On each side of a robot's forearm a toothed belt runs to the wrist in an open room. Each room needs a cover, and one design should fit both sides.

The datum is the wrist axis on the forearm's flat side face. The face is a long oval: straight sides, with round ends of 56 mm radius centred at 0 and 195 mm behind the axis. The belt room inside has the same centres and a 49 mm radius. Pulleys turning at up to 4,000 rpm stand 8 mm proud of the face. Six M3 threads, 8 mm deep, lie 12, 100 and 188 mm behind the axis, 52.5 mm to either side.

Keep within 15 mm of the face, so that the wrist fits into corners. Spatter and dust must stay out, to IP54 with sealant on the joint. 400 pieces a year.

The cover must clear spinning pulleys yet stay low, so its depth is tight: 13 mm overall with a 2.5 mm roof. That leaves 10.5 mm inside, or 2.5 mm above the pulleys.

I print it from PA12 powder. At 400 a year a mould is hard to justify, and printing needs no draft. Nylon is light at the end of a long arm and tough enough for knocks.

The outline follows the forearm's face. The hollow has a 47.5 mm radius, which leaves a rim 8.5 mm wide. The belt room's edge lies at 49 mm, so 7 mm of that rim meets the face as a land for the sealant. The six M3x16 screws pass through that rim. Their heads sink into 7.5 mm wells, with 9 mm of nylon underneath, so 7 mm of screw reaches the 8 mm threads. The wells open through the rounded outer edge, and there the heads stand up to 0.8 mm proud.

A 5 mm radius round the top sheds hoses, though one can rub on those six heads; a 3 mm radius would bring them flush. The cover is symmetrical about its long axis, so one part fits both sides.

The part in FreeCAD (millimetres):

```python
"""Wrist cover."""

import FreeCAD as App
import Part
from FreeCAD import Vector

CLEAR = {3: 3.4, 4: 4.5, 5: 5.5, 6: 6.6, 8: 9, 10: 11, 12: 13.5, 16: 17.5}  # ISO 273 medium
FORK_R = 56
FORK_L = 195
BELT_ROOM_R = 49
SIDE_COVER_H, SIDE_COVER_WALL, SIDE_COVER_FOOT = 13, 2.5, 9
SIDE_SCREWS_AT = [(x, z) for x in (-12, -100, -188) for z in (-52.5, 52.5)]


def up(places, by):
    return [p + Vector(0, 0, by) for p in places]


def holes(places, d, depth):
    """Holes that go in against each place's z."""
    tools = []
    for p in places:
        tool = Part.makeCylinder(d / 2, depth, p - Vector(0, 0, depth))
        # the seam faces outwards, where the screw heads' holes break through the rim
        tool.rotate(p, Vector(0, 0, 1), 90 if p.y > 0 else -90)
        tools.append(tool)
    return tools


def stadium(x0, x1, r):
    a, b = Vector(x0, -r, 0), Vector(x1, -r, 0)
    c, d = Vector(x1, r, 0), Vector(x0, r, 0)
    return Part.Face(Part.Wire([
        Part.LineSegment(a, b).toShape(),
        Part.Arc(b, Vector(x1 + r, 0, 0), c).toShape(),
        Part.LineSegment(c, d).toShape(),
        Part.Arc(d, Vector(x0 - r, 0, 0), a).toShape(),
    ]))


SIDE_SCREWS = [Vector(x, y, 0) for x, y in SIDE_SCREWS_AT]

cover = stadium(-FORK_L, 0, FORK_R).extrude(Vector(0, 0, SIDE_COVER_H))
top_edges = [e for e in cover.Edges if abs(e.CenterOfMass.z - SIDE_COVER_H) < 1e-4]
cover = cover.makeFillet(5, top_edges)
cover = cover.cut(stadium(-FORK_L, 0, BELT_ROOM_R - 1.5).extrude(Vector(0, 0, SIDE_COVER_H - SIDE_COVER_WALL)))
cover = cover.cut(holes(up(SIDE_SCREWS, SIDE_COVER_H), CLEAR[3], SIDE_COVER_H))
cover = cover.cut(holes(up(SIDE_SCREWS, SIDE_COVER_H), 7.5, SIDE_COVER_H - SIDE_COVER_FOOT))

result = cover
Part.show(result)
```
